In a conduit bender, a grooved steel roller turns on a pin between two upright plates. Design the pin. It must come out for service without pressing.

The uprights are 10 mm thick with their middles 86 mm apart, and each has a 20.4 mm hole. Midway between them sits the roller, 55 mm long with a 20 mm bore, greased. Loose spacers, also on the pin, fill the rest. Beyond the outer face of each upright 10 mm is free.

The largest conduit takes 4300 N m to bend and bears on the roller 229 mm from the bending axis, so the roller is pushed down with 18.8 kN. It makes two or three slow turns at each bend. Each machine has two such pins, 2,000 a year.

Bending decides this pin. Spread along the 55 mm roller, 18.8 kN gives 275 N m at the middle; on a 19.9 mm diameter that is 355 MPa. Even if the whole load stood at mid-length it would be 520 MPa. Mild steel would yield, so I turn the pin from tempered 42CrMo4 bar and zinc plate it.

The 19.9 mm diameter leaves 0.1 mm in the roller for grease and 0.5 mm in the uprights, so it slides in by hand even if their holes are slightly out of line.

A head of 25 x 3 mm stops one end. At the other, a groove for a standard 20 mm circlip starts 96.8 mm from the head, which gives 0.8 mm of play over the 96 mm across the uprights. The tip runs on to 100.8 mm with a 0.8 mm chamfer for entry. It therefore stands 4.8 mm beyond the upright, within the free 10.

The model, in CadQuery:

```python
"""Roller pin."""

import cadquery as cq

CIRCLIPS = {  # DIN 471: groove diameter, thickness, groove width, lug height and width, back, gap, plier holes, grams
    12: (11.5, 1, 1.1, 3.3, 3.4, 1.8, 3.3, 1.7, 0.5), 20: (19, 1.2, 1.3, 4, 4, 2.6, 3.6, 2, 1.3),
    35: (33, 1.5, 1.6, 5.6, 5, 3.9, 5, 2.5, 4.1), 60: (57, 2, 2.15, 7.4, 5, 5.8, 6.3, 2.5, 13.3)}
WELD_PLAY = 0.8
UPRIGHT_T = 10
UPRIGHT_Y = (-211, -125, -39)
ROLLER_PIN_D = 19.9
ROLLER_GRIP = UPRIGHT_Y[1] - UPRIGHT_Y[0] + UPRIGHT_T + WELD_PLAY
PIN_HEAD, PIN_TIP, PIN_CHAMFER = (25, 3), 4, 0.8


def turned(*corners):
    """A solid of revolution from (radius, z) corners."""
    return cq.Workplane("XZ").polyline(corners).close().revolve(360, (0, 0), (0, 1))


def groove(d, r, z):
    """Corners of the DIN 471 groove for size d, in a shaft of radius r, from z on."""
    floor, wide = CIRCLIPS[d][0] / 2, CIRCLIPS[d][2]
    return [(r, z), (floor, z), (floor, z + wide), (r, z + wide)]


def headed_pin(d, head_d, head, grip):
    r, end = d / 2, grip + PIN_TIP
    return turned((0, -head), (head_d / 2, -head), (head_d / 2, 0), (r, 0), *groove(round(d), r, grip), (r, end - PIN_CHAMFER), (r - PIN_CHAMFER, end), (0, end))


result = headed_pin(ROLLER_PIN_D, *PIN_HEAD, ROLLER_GRIP)
```
